One side of a wide, shallow drawer box, on roller runners. Take lengths from the inner face of the drawer front and heights from the runner's flange, on which this part stands.

The front has pins for cams at 48 and 112 up and a dowel at 80. The box's back is 15 thick and starts 284 behind the front. A 2.7 mm bottom sheet lies 15 up and needs an edge to sit in. The runner screws on from below at 43, 153 and 253, 6 in from the outer face. It fills the gap to the cabinet wall up to 27 high and leaves 12 beside the box above that. A steel bar crosses 189 up, and the drawer is lifted a little to take it out.

The side carries half of a 15 kg laden drawer, about 75 N. Make 10,000 a year.

A height of 160 leaves 29 under the bar for lifting the drawer out. The length of 300 takes the back's 15 mm with 1 to spare. The load is small, so the fittings choose the board: cams need 12.5 of depth, and 15 mm foil-faced MDF leaves 2.5 behind them.

The two cams are bored in the inner face, 30 behind the front end, with a dowel hole between them. At the rear, a hidden joint isn't needed, as the outer face is only seen with the drawer out. Two 5 mm screws go through it, countersunk flush to stay out of the runner's gap, and above the runner at 48 and 112 up. A dowel between them locates the back.

The bottom sheet's groove, 3.2 x 5, runs the full length, which is the simplest cut. It leaves 10 of board, and the pilots for the runner's screws, 11 deep, end 4 below it. The upper edge is banded.

CAD program (FreeCAD, mm):

```python
"""Right drawer side. The origin is the middle of the board, 150 behind the drawer front and 80 above the runner's flange; y runs to the rear, z up."""

import FreeCAD as App
import Part
from FreeCAD import Vector

BOARD = 15
GROOVE = 3.2
GROOVE_DEEP = 5
STAND_OFF = 3
BOX_D, BOX_H = 300, 160
BATTEN_L = 284
PITCH = 32
CAM_D = 15
CAM_DEEP = 12.5
CAM_REACH = 30
PIN_BORE = 8
DOWEL_D, DOWEL_L, DOWEL_IN, DOWEL_ROOM = 8, 30, 10, 0.5  # dowel 8 x 30, DOWEL_IN of it in the face, with room at each end
SCREW_D = 5
SCREW_CLEAR = 5.5
SMALL_PILOT = 2.5
SMALL_DEEP = 11
CARRIER_HOLES = (40, 150, 250)
CARRIER_IN = 6

PAIR = (-PITCH, PITCH)
FRONT_Y = -BOX_D / 2
BACK_Y = FRONT_Y + BATTEN_L + BOARD / 2  # middle of the box back

X, Y, Z = Vector(1, 0, 0), Vector(0, 1, 0), Vector(0, 0, 1)

# groove for the drawer bottom
groove = Part.makeBox(
    2 * GROOVE_DEEP, BOX_D, GROOVE,
    Vector(-BOARD / 2 - GROOVE_DEEP, FRONT_Y, -BOX_H / 2 + BOARD),
)
side = Part.makeBox(BOARD, BOX_D, BOX_H, Vector(-BOARD / 2, FRONT_Y, -BOX_H / 2)).cut(groove)

# Cam housings, and the edge bores for pins and dowels
for z in PAIR:
    side = side.cut(Part.makeCylinder(CAM_D / 2, CAM_DEEP, Vector(-BOARD / 2, FRONT_Y + CAM_REACH, z), X))
    side = side.cut(Part.makeCylinder(PIN_BORE / 2, CAM_REACH, Vector(0, FRONT_Y, z), Y))
side = side.cut(Part.makeCylinder(DOWEL_D / 2, DOWEL_L - DOWEL_IN + DOWEL_ROOM, Vector(0, FRONT_Y, 0), Y))

# Dowel hole and countersunk screw holes for the box back
side = side.cut(Part.makeCylinder(DOWEL_D / 2, DOWEL_IN + DOWEL_ROOM, Vector(-BOARD / 2, BACK_Y, 0), X))
for z in PAIR:
    head = Vector(BOARD / 2, BACK_Y, z)
    side = side.cut(Part.makeCylinder(SCREW_CLEAR / 2, BOARD, head, -X))
    side = side.cut(Part.makeCone(SCREW_D, 0, SCREW_D, head, -X))

# pilots for the runner carriers
for s in CARRIER_HOLES:
    start = Vector(BOARD / 2 - CARRIER_IN, FRONT_Y + STAND_OFF + s, -BOX_H / 2)
    side = side.cut(Part.makeCylinder(SMALL_PILOT / 2, SMALL_DEEP, start, Z))

result = side
Part.show(result)
```
